- Wooden base of a wind-up music box. It houses the movement, stands on the table and is held in one hand during winding (up to 0.45 N m).
- Datum: table plane, on the vertical centre axis.
- Movement: 50 x 41 mm, corner radius 3 mm, standing from z = 6 to z = 28, put in from below.
- Cover under it: 55 x 57 x 3 mm, corner radius 5, top face at z = 6. Four 2.2 mm tapping screws at (±18, ±25) reach 10 mm above that face and carry 12.5 N each.
- A turning hexagonal stem, 6 mm across flats, rises on the axis. It may sit 0.5 mm off centre and must not rub.
- A turning disc has its underside at z = 38. Keep 2 mm below it.
- Outside limit 75 x 75 mm.
- Living rooms; wood moisture swings by 4 points.
- 20,000 a year.

The base has to swallow the movement from below and still look solid. I take one piece of beech, 64 x 64 x 35 mm, sawn from a square with the grain upright and routed from both ends.

The pocket is 53 x 43 mm and 29 mm deep, which leaves at least 0.8 mm round the movement, 1 mm above it and a 6 mm roof. Its corners have a 5 mm radius for the cutter. The cover lies in a 56 x 58 mm rebate, 6 mm deep. As it is oblong, the 57 mm side can't go in crosswise.

The rim is only 3 mm thick on two sides, and 1 mm at its rounded foot, but upright fibres run along its height. The screws get 1.6 mm pilots, 10.5 mm deep, in the wide ledges beside the pocket.

A 9 mm hole clears the stem's 6.93 mm corners by 1.04 mm, so 0.5 mm remains at the worst offset. Outer edges are rounded 2 mm and upright corners 3 mm for the hand.

The model, in OpenSCAD:

```openscad
// Block.

$fn = 96;

BED_L = 50;
BED_W = 41;
MOVEMENT_H = 22;
BLOCK_W = 64;
BLOCK_H = 35;
CORNER_R = 3;
EDGE_R = 2;
STEM_HOLE_D = 9;
// oblong, so that the cover can't go in crosswise
REBATE_L = 56;
REBATE_W = 58;
REBATE_DEPTH = 6;
POCKET_L = BED_L + 3;
POCKET_W = BED_W + 2;
POCKET_DEPTH = REBATE_DEPTH + MOVEMENT_H + 1;
POCKET_R = 5;
PILOT_D = 1.6;
PILOT_DEPTH = 10.5;
COVER_SCREWS = [for (x = [-18, 18], y = [-25, 25]) [x, y]];
eps = 0.01;

module corner_post() {
    rotate_extrude()
        intersection() {
            translate([-CORNER_R, EDGE_R])
                offset(r = EDGE_R)
                    square([2 * CORNER_R - EDGE_R, BLOCK_H - 2 * EDGE_R]);
            square([CORNER_R, BLOCK_H]);
        }
}

module body() {
    c = BLOCK_W / 2 - CORNER_R;
    hull()
        for (x = [-c, c], y = [-c, c])
            translate([x, y, 0])
                corner_post();
}

module pocket(length, width, depth) {
    translate([0, 0, -eps])
        linear_extrude(depth + eps)
            offset(r = POCKET_R)
                square([length - 2 * POCKET_R, width - 2 * POCKET_R], center = true);
}

module block() {
    difference() {
        body();
        pocket(REBATE_L, REBATE_W, REBATE_DEPTH);
        pocket(POCKET_L, POCKET_W, POCKET_DEPTH);
        translate([0, 0, -eps])
            cylinder(d = STEM_HOLE_D, h = BLOCK_H + 2 * eps);
        for (p = COVER_SCREWS)
            translate([p[0], p[1], -eps])
                cylinder(d = PILOT_D, h = REBATE_DEPTH + PILOT_DEPTH + eps);
    }
}

block();
```
